A robot's leg hangs from a crossed roller bearing, 30 × 41 × 5 mm, with a drive above that turns it. This part sits between the two and clamps the bearing's inner ring down on the leg's yoke. Heights are from the top face of that ring.

The yoke's 30 mm spigot fills the ring and stops 0.2 mm below its top. The drive's output face is 25 mm across and lies at 1.5 mm. A 10 mm spigot on it points down 1.5 mm. Four M3 screws and one 3 mm dowel pass from drive to yoke on an 18 mm circle.

The drive's fixed nose begins at 4.5 mm. A fixed ring with a 37.6 mm bore surrounds the space.

The screws pull with 6 to 9 kN in all. The leg tilts the bearing with up to 21 N m, and the drive turns it with 10.5 N m. We build 80 a year.

The screws pull on a 9 mm radius, but the bearing ring starts at 15 mm. A plain disc only 1.5 mm thick, which is all the gap allows, would dish and press unevenly. I add a rim round the drive's output, 2.5 mm higher. Its 25.4 mm bore clears the output by 0.2 mm all round, and its top stays 0.5 mm below the drive's nose.

The outside is 33 mm, so it overlaps the inner ring by 1.5 mm and stays clear of the fixed ring. Because the yoke's spigot stops short, the screw force goes through the bearing ring.

It is turned from 7075 bar, bored and parted off, and the holes follow in a jig. The dowel's hole is 3.4 mm, like the screws', since the dowel locates drive and yoke directly and should not have to fit a third part.

CAD program (CadQuery, mm):

```python
"""Yaw disc. Between the yaw drive's output and the leg's yoke; it clamps the yaw bearing's inner ring."""

import math
import cadquery as cq

LEAD_IN = 0.3  # chamfer on seats, spigots and shaft ends
BOND = 0.1
CLEAR = {2: 2.4, 2.5: 2.7, 3: 3.4, 4: 4.5}
BEARINGS = {"684": (4, 9, 4), "694": (4, 11, 4), "MR128": (8, 12, 3.5), "6800": (10, 19, 5), "6702": (15, 21, 4), "6802": (15, 24, 5), "6705": (25, 32, 4), "RAU3005": (30, 41, 5)}  # bore, outside, width
OUTPUT_Z = 4.5
OUTPUT_CIRCLE = 18
OUTPUT_SPIGOT = 10
YAW_Z = 58
YAW_BEARING_Z = 47
YAW_SHOULDER = 33
YAW_DISC = YAW_Z - OUTPUT_Z - YAW_BEARING_Z - BEARINGS["RAU3005"][2]
YAW_RIM_BORE, YAW_RIM = 25.4, 2.5  # the disc's rim stands round the drive's output, and keeps the disc from dishing


def polar(r, angle):
    return r * math.cos(math.radians(angle)), r * math.sin(math.radians(angle))


def on_circle(d, angles):
    return [polar(d / 2, a) for a in angles]


def spaced(count, first=0):
    return [first + 360 * k / count for k in range(count)]


OUTPUT_HOLES = on_circle(OUTPUT_CIRCLE, spaced(4, 45))
OUTPUT_DOWEL = on_circle(OUTPUT_CIRCLE, [90])

disc = (
    cq.Workplane("XY")
    .circle(YAW_SHOULDER / 2)
    .extrude(YAW_DISC + YAW_RIM)
    .faces(">Z")
    .workplane()
    .hole(YAW_RIM_BORE, YAW_RIM)
    .faces(">Z")
    .edges(cq.selectors.RadiusNthSelector(0))
    .chamfer(LEAD_IN)
    .faces(">Z")
    .workplane()
    .hole(OUTPUT_SPIGOT + BOND)
    .pushPoints(OUTPUT_HOLES + OUTPUT_DOWEL)
    .hole(CLEAR[3])
)

result = disc
```
